The operator of a welding robot parks the teach pendant on the cart, and must be able to grab it with one hand. Design the holder it stands in.

- Pendant: 36 mm thick, 150 wide, 255 high, 1.2 kg; its lower corners are rounded to 22 mm.
- Its screen starts 37 mm over its foot. Its lead, 9 mm thick, leaves one side 40 mm over the foot. An emergency stop on its top, 34 mm wide and 35 mm from the middle toward the post, must stay free.
- The holder is fixed to the flat face of a steel post behind it. Seen from the pendant's middle, that face runs from 25 to 85 mm to one side, and it ends 215 mm over the pendant's foot.
- The cart travels in vans: allow for jolts of 3 g.
- Painted steel surroundings, gloves, grinding dust. 150 a year.

The pendant should drop in from above and, on the parked cart, stay put without a latch, so it stands on a floor between a tall back and three low lips. All of it is one piece of 2 mm DC01, laser-cut and bent, with open corners that need no welding and let dust out.

The lips are 26 mm high. That is 11 mm under the screen, and it leaves the lead free. Between back and front lip there are 41 mm for a 36 mm pendant, so it clears the bends' inner radius on both sides. At the ends 1 mm of play is enough, because the pendant's round corners pass those bends.

The back is 140 mm wide and 200 high. It overlaps the post by 45 mm, for the weld, and ends below the post's top. A 3 g jolt of 35 N at the pendant's half height levers it against the front lip with 35 × 128 / 26 = 172 N: 172 × 26 / 93 mm³ = 48 MPa, which DC01 bears.

For the van, floor, back and lips alone are not enough, because they don't hold the pendant down. The same 35 N sideways would tip it over an end lip, with 35 × (128 − 26) = 3570 N mm against at most 12 × 76 = 912 N mm from its weight, and upward they would lift its 12 N out. So the back has a slot of 30 × 4 mm, 10 mm under its top edge and 35 mm from the middle, on the side away from the post. A 25 mm hook-and-loop strap, at most 2 mm thick, runs through it, over the pendant's top beside the emergency stop, down the front and back under the floor. It is closed for every journey, over at least 80 mm of its length. As it tips, the pendant stands on the end of its flat foot, 76 − 22 = 54 mm from the middle, because its corners are round. Even without its weight, 3570 / (54 − 35) = 188 N on the top stop the tipping. That is 94 N in each of the strap's two legs, and 94 / (25 × 80) = 0.05 N/mm² in the closure, where hook-and-loop usually holds about 0.07.

The model, in CadQuery:

```python
"""Pendant cradle. z = 0 is where the pendant stands, between the back and three lips."""

import cadquery as cq


def folded(workplane, left, right, left_top, right_top, thickness):
    """The section of a bent sheet, a trough with its floor's top at 0; the inner radius of its bends is the thickness."""
    inner, outer = thickness, 2 * thickness
    return (
        workplane.moveTo(left, left_top)
        .lineTo(left, outer - thickness)
        .tangentArcPoint((outer, -outer))
        .lineTo(right - outer, -thickness)
        .tangentArcPoint((outer, outer))
        .lineTo(right, right_top)
        .lineTo(right - thickness, right_top)
        .lineTo(right - thickness, inner)
        .tangentArcPoint((-inner, -inner))
        .lineTo(left + thickness + inner, 0)
        .tangentArcPoint((-inner, inner))
        .lineTo(left + thickness, left_top)
        .close()
    )


SHEET = 2  # thickness of the cradle's sheet
PENDANT = (36, 150, 255)
CRADLE_LIP = 26
STRAP_SLOT, STRAP_AT = (30, 4), (35, 188)  # for the travel strap: width and height, and its middle in y and z; the post is on the side of -y

wide, end = PENDANT[0] + 4 * SHEET + 1, PENDANT[1] / 2 + SHEET + 1

back_and_front = folded(cq.Workplane("XZ"), 0, wide, 200, CRADLE_LIP, SHEET).extrude(PENDANT[1] / 2 - 5, both=True)
ends = folded(cq.Workplane("YZ", origin=(wide / 2, 0, 0)), -end, end, CRADLE_LIP, CRADLE_LIP, SHEET).extrude(
    wide / 2 - 3 * SHEET, both=True
)
strap_slot = cq.Workplane("XY").box(2 * SHEET, *STRAP_SLOT).translate((SHEET / 2, *STRAP_AT))

result = back_and_front.union(ends).cut(strap_slot)
```
